A battery pack lies on a tray in a robot that works on a 25 degree slope and is lifted off by hand now and then. Hold the pack down and keep it from sliding lengthwise; the tray's own lips hold it across.

Datum: the tray's top face and the pack's middle. The pack is 112 mm long, 72 mm wide and 58 mm high, with rounded edges, and weighs 0.88 kg. A foam pad, 3 mm thick, goes on top and should be squeezed to 2 mm. The tray has a 30 mm wide tongue at each end, with a hole for an M4 screw 68 mm from the middle; the screws come up from below and take nuts on top.

The cover's inside is 73 mm above the tray. Reckon with a 5 g knock upward, 43 N. One per robot, 200 a year.

A bridge over the pack, bent from one strip, does both jobs: its top holds the pack down and its legs stop it lengthwise. I cut it by laser from 1.5 mm 5052 sheet, 30 mm wide to match the tongues. The feet are folded first and the legs after them, so that the press can still get at each bend.

Inside, the top lies 60 mm above the tray. That is the pack's 58 mm plus 2 mm for the squeezed pad, so the screws set the pressure by closing the feet onto the tray. The legs leave 0.5 mm at each end of the pack. The bridge is 61.5 mm high overall, well under the cover.

Each foot has a 4.5 mm hole at 68 mm. A 43 N knock puts 21.5 N on each leg, 10.75 mm from its screw: 0.23 N m on the 9.6 mm³ left across the hole, about 24 MPa. The top bends more. With all 43 N at its middle and no help from the legs' stiffness, each 21.5 N acts 57.25 mm away: 1.23 N m on 11.25 mm³, about 109 MPa. The sheet is 5052-H32, which yields at about 190 MPa, so it holds.

The model, in build123d:

```python
"""Battery strap."""

from build123d import *

BATTERY = (72, 112, 58)
TRAY_T = 1.5
TRAY_PLAY = 0.5
STRAP_WIDTH = 30
STRAP_FOOT = 18
PAD_FITTED = 2
STRAP_SCREW_Y = BATTERY[1] / 2 + TRAY_PLAY + TRAY_T + STRAP_FOOT / 2 + 1
STRAP_LENGTH = 2 * STRAP_SCREW_Y + STRAP_FOOT - 2
CLEAR = {3: 3.4, 4: 4.5, 5: 5.5, 6: 6.6}


def bent(corners, thickness, radius):
    """The section of a bent sheet whose middle runs through these corners."""
    with BuildSketch() as section:
        with BuildLine():
            FilletPolyline(*corners, radius=radius + thickness / 2)
        trace(line_width=thickness)
    return section.sketch


def strap_corners():
    leg, top = BATTERY[1] / 2 + TRAY_PLAY + TRAY_T / 2, BATTERY[2] + PAD_FITTED + TRAY_T / 2
    half = [(STRAP_LENGTH / 2, TRAY_T / 2), (leg, TRAY_T / 2), (leg, top)]
    return [*[(-y, z) for y, z in half], *half[::-1]]


with BuildPart() as strap:
    with BuildSketch(Plane.YZ):
        add(bent(strap_corners(), TRAY_T, TRAY_T))
    extrude(amount=STRAP_WIDTH / 2, both=True)
    with GridLocations(0, 2 * STRAP_SCREW_Y, 1, 2):
        Hole(CLEAR[4] / 2)

result = strap.part
```
